Inside a robot's elbow, a small motor stands on a bracket above the pulley that it drives. The belt is only 34 mm between centres, and its tension is set by the height of the bracket. Design the piece that sets this height; one goes under each side of the bracket's foot.

- Each side rests on two posts, 11 mm across and 13 mm apart, front to back, with an M5 screw in each.
- The foot's rear edge lies 5 mm behind the rear screw.
- Height wanted: 1 mm nominal, from 0.4 to 1.6 in steps of 0.1.
- It must go in and out from behind, with the screws loosened but not removed. There is 32 mm of free travel there.
- The belt pulls the motor down, 40 mm ahead of the front screw. Grease mist, 0 to 45 °C.
- 800 fitted a year.

A packing piece sets the height directly. The belt pulls ahead of the posts, so it presses the piece at the front and tips the foot up at the rear; the tightened screws keep it pressed on both posts. It is laser-cut from stainless shim stock, which is rolled to a close thickness and won't rust, so no coating adds to its height. The nominal one is 1 mm.

The shape is a fork, 36 × 11 mm, as wide as the posts. A 5.5 mm slot, open at the front, passes both M5 screws and leaves prongs of 2.75 mm. From the rear screw to the open end is 24 mm, and the foot reaches 5 mm further back, so it comes clear after 29 mm of the 32 mm of travel, with the screws still in.

Behind the slot the piece is solid, and its tail stands 7 mm out from under the foot. That is what the fitter grips when he swaps it for the next thickness.

The part in CadQuery (millimetres):

```python
"""J4 bracket shim. It lies on z = 0, with its middle line on y = 0. x runs forward from the elbow's axis: the rear screw is at 78, the foot's rear edge at 73."""

import cadquery as cq

CLEAR = {3: 3.4, 4: 4.5, 5: 5.5, 6: 6.6, 8: 9, 10: 11}

J4_SHIM, J4_SHIM_W, J4_SHIM_X = 1, 11, (66, 102)  # shims of 0.4 to 1.6, in steps of 0.1, set the belt's tension; they slide in from behind
J4_BRACKET_BOLT_M, J4_BRACKET_BOLT_X = 5, 78

rear, front = J4_SHIM_X
length = front - rear
width = CLEAR[J4_BRACKET_BOLT_M]

notch = (
    cq.Workplane("XY")
    .center(J4_BRACKET_BOLT_X + length / 2, 0)
    .slot2D(length + width, width)
    .extrude(J4_SHIM)
)

shim = (
    cq.Workplane("XY")
    .center((front + rear) / 2, 0)
    .rect(length, J4_SHIM_W)
    .extrude(J4_SHIM)
    .edges("|Z")
    .fillet(1)
    .cut(notch)
)

result = shim
```
